A toothed belt, 32 mm wide with 1.2 mm teeth under a 1.5 mm back, turns round at the far end of a linear axis on this wheel, which must keep the belt's back at a 20 mm radius and guide its edges. The wheel runs at about 1,250 rpm with up to 2,300 N on it, on two 6001 bearings (12 x 28 x 8) set 12 mm apart by a spacer between their inner rings and another between their outer rings, in a fork 38.4 mm wide; a spacer collar of 23.2 mm enters one end, and a 28 mm bore circlip closes the other. The air is dry, and 200 are made a year.

No torque passes through this wheel, so it needs no teeth. I turn a plain roller from 6061-T6 and hard anodise it, because the belt's tooth tips run on it.

The track is 34.6 mm across: 17.3 of radius, 1.2 of tooth and 1.5 of back give the 20 mm asked for. It is 34 wide, 1 mm clear of each belt edge, between flared rims of 41 mm that stand just above the belt's back. The full width of 37 leaves 0.7 mm to each side of the fork.

The outer rings turn under a load that stands still, so their seat is 27.98 mm, a tight fit that holds when the aluminium warms. A lip with a 24 mm bore stops the bearings at one end and clears the spacer's collar. The circlip groove at the other end still leaves 2.6 mm of wall under the track.

CAD program (build123d, mm):

```python
"""Idler."""

import math
from build123d import *

BOTH = (-1, 1)
LEAD = 0.3  # chamfer of the rim's outer edge, at the circlip's end
EDGE = 0.5  # lead-in at the mouth of the bearing seat


def chamfered(steps):
    """The points (diameter, z) of a turned profile, with its chamfers cut."""
    points = []
    for i, (d, z, c) in enumerate(steps):
        for other_d, other_z, _ in (steps[i - 1], steps[(i + 1) % len(steps)]) if c else ():
            share = c / math.hypot((other_d - d) / 2, other_z - z)
            points.append((d + (other_d - d) * share, z + (other_z - z) * share))
        if not c:
            points.append((d, z))
    return points


BELT_W = 32
BELT_PITCH = 5
BELT_CORD = 0.6
PULLEY_TEETH = 24
TOOTH_H = 1.2
FEED = PULLEY_TEETH * BELT_PITCH
PULLEY_R = FEED / math.tau - BELT_CORD
ROOT_R = PULLEY_R - TOOTH_H
TRACK_HALF, RIM_D, RIM_T, FLARE = BELT_W / 2 + 1, 41, 1.5, 0.5  # flared rims guide the belt
CLIP_GROOVE_W = 1.3
IDLER_BEARING = (12, 28, 8, 17)  # 6001
IDLER_HALF, IDLER_LIP_D, IDLER_GROOVE_D = TRACK_HALF + RIM_T, 24, 29.4
BEARING_GAP = 12
STACK_HALF = BEARING_GAP / 2 + IDLER_BEARING[2]
IDLER_SEAT_D = IDLER_BEARING[1] - 0.02  # N7: the outer rings turn, and stay tight when the aluminium is warm
IDLER_RIM = [(2 * ROOT_R, TRACK_HALF), (2 * PULLEY_R, TRACK_HALF), (RIM_D, TRACK_HALF + FLARE)]
IDLER_STEPS = [(IDLER_SEAT_D, -IDLER_HALF, EDGE), (RIM_D, -IDLER_HALF, LEAD), *[(d, side * z, 0) for side in BOTH for d, z in IDLER_RIM[::side]],
               (RIM_D, IDLER_HALF, 0), (IDLER_LIP_D, IDLER_HALF, 0), (IDLER_LIP_D, STACK_HALF, 0), (IDLER_SEAT_D, STACK_HALF, 0)]
HANGING = (Align.CENTER, Align.CENTER, Align.MAX)


def outline(corners, plane=Plane.XY):
    """A sketch on the plane, with each corner rounded by its radius."""
    with BuildSketch(plane) as sketch:
        Polygon(*[(u, v) for u, v, _ in corners], align=None)
        for radius in {r for _, _, r in corners if r}:
            fillet([sketch.vertices().sort_by_distance((u, v, 0))[0] for u, v, r in corners if r == radius], radius)
    return sketch.sketch


def half_section(steps):
    return outline([(d / 2, z, 0) for d, z in chamfered(steps)], Plane.XZ)


with BuildPart() as idler:
    revolve(half_section(IDLER_STEPS), Axis.Z)
    with Locations((0, 0, -STACK_HALF)):
        Cylinder(IDLER_GROOVE_D / 2, CLIP_GROOVE_W, align=HANGING, mode=Mode.SUBTRACT)

result = idler.part
```
